A flat closure is needed, 50,000 a year, for the top of a small fan's spiral housing, and it carries the fan's motor; x/y are from the motor's axis. The housing's inner edge is a half circle of radius 31 about -1.5/0 on the +y side, then a quarter circle of 35 about 2.5/0 down to y = -35, a straight outlet to x = 73.5 between y = -35 and -15, and an arc of 29.5 about the axis back to the start, with the outlet's end corners rounded to 3 and the corner between outlet and arc to 2.4; its wall is 2 thick. Screws of 2.9 mm clamp the stack at -35.5/-12, 24/25.5 and 78.5/-25. The 54 g motor stands on top, with a boss 6.4 wide and 1.5 high and two M3 holes at 0/±8.5, and its 4 mm long screws, with heads 2.4 high, may enter the can by 2 at most; the rotor passes 2.9 below the housing's rim at 13,000 rpm.

The motor's screws set the plate's thickness. They are 4 long and may go 2 deep, so the plate is 2 mm. It also swallows the motor's 1.5 mm boss in a hole of 6.5, which centres the motor on the spiral.

The outline follows the housing's outer wall, with round ears of 7.2 mm at the three clamping screws. Underneath, a lip 1.2 deep and 1.3 thick drops inside the housing with 0.2 of play. It locates the cover, and so the rotor, before the screws go in, and air has to turn a corner to leak out. At 1.2 deep it stays well above the rotor. The motor screws' heads hang lower, 2.4 under the plate, and clear the rotor by 0.5.

ABS is stiff enough for a 54 g motor on a plate this small. All the holes run straight through, so it is moulded in two halves with no slides.

CAD program (build123d, mm):

```python
"""Fan cover."""

import math
from build123d import *

CUT = Mode.SUBTRACT
WALL = 2
DRAFT = 1
RIB_DRAFT = 0.6
LARGE_CLEAR = 3.2
LARGE_BOSS = 6.2
MOTOR_PITCH = 17
LONG_BOSS = (6.4, 1.5)
FAN_EARS = [(-35.5, -12), (24, 25.5), (78.5, -25)]
EXHAUST_AT = (56, -25)
EXHAUST_W = 32
EXHAUST_L = 17


def tan(degrees):
    return math.tan(math.radians(degrees))


def grown(face, by):
    return Face(face.outer_wire().offset_2d(by)) if by else face


def pad(face, z0, z1, draft=DRAFT):
    """The outline at z0, drawn up or down to z1 and narrowing on the way."""
    face = face if face.normal_at().Z > 0 else -face
    way = Vector(0, 0, abs(z1 - z0))
    solid = Solid.extrude_taper(face, way, draft) if draft else Solid.extrude(face, way)
    return Pos(0, 0, z0) * (solid if (z1 - z0) * solid.center().Z > 0 else solid.mirror(Plane.XY))


def post(d, z0, z1, at=(0, 0), draft=RIB_DRAFT):
    """A round boss of diameter d at z0, narrowing toward z1."""
    plane, high = Plane((*at, z0), x_dir=(1, 0, 0), z_dir=(0, 0, z1 - z0)), abs(z1 - z0)
    return Solid.make_cone(d / 2, d / 2 - high * tan(draft), high, plane) if draft else Solid.make_cylinder(d / 2, high, plane)


def rod(d, z0, z1, at=(0, 0)):
    return post(d, z0, z1, at, 0)


def scroll_outline():
    tail_x, tail_y = EXHAUST_AT[0] + EXHAUST_W / 2 + 1.5, EXHAUST_AT[1] + EXHAUST_L / 2 + 1.5
    with BuildSketch() as scroll:
        with BuildLine():
            tongue = RadiusArc((math.sqrt(29.5**2 - tail_y**2), tail_y), (29.5, 0), -29.5)
            rear = CenterArc((-1.5, 0), 31, 0, 180)
            front = CenterArc((2.5, 0), 35, 180, 90)
            Polyline(front @ 1, (tail_x, -35), (tail_x, tail_y), tongue @ 0)
        make_face()
        fillet(scroll.vertices().group_by(Axis.X)[-1], 3)
        fillet(scroll.vertices().sort_by_distance(tongue @ 0)[0], 2.4)
    return scroll.face()


with BuildPart() as cover:
    add(pad(grown(scroll_outline(), WALL), 0, WALL, 0))
    add([rod(LARGE_BOSS + 1, 0, WALL, at) for at in FAN_EARS])
    add(pad(grown(scroll_outline(), -0.2), 0, -1.2, 0))  # lip inside the scroll
    add(pad(grown(scroll_outline(), -1.5), 0, -1.2, 0), mode=CUT)
    add([rod(LONG_BOSS[0] + 0.1, 0, WALL), *[rod(LARGE_CLEAR, 0, WALL, at) for at in (*FAN_EARS, (0, MOTOR_PITCH / 2), (0, -MOTOR_PITCH / 2))]], mode=CUT)

result = cover.part
```
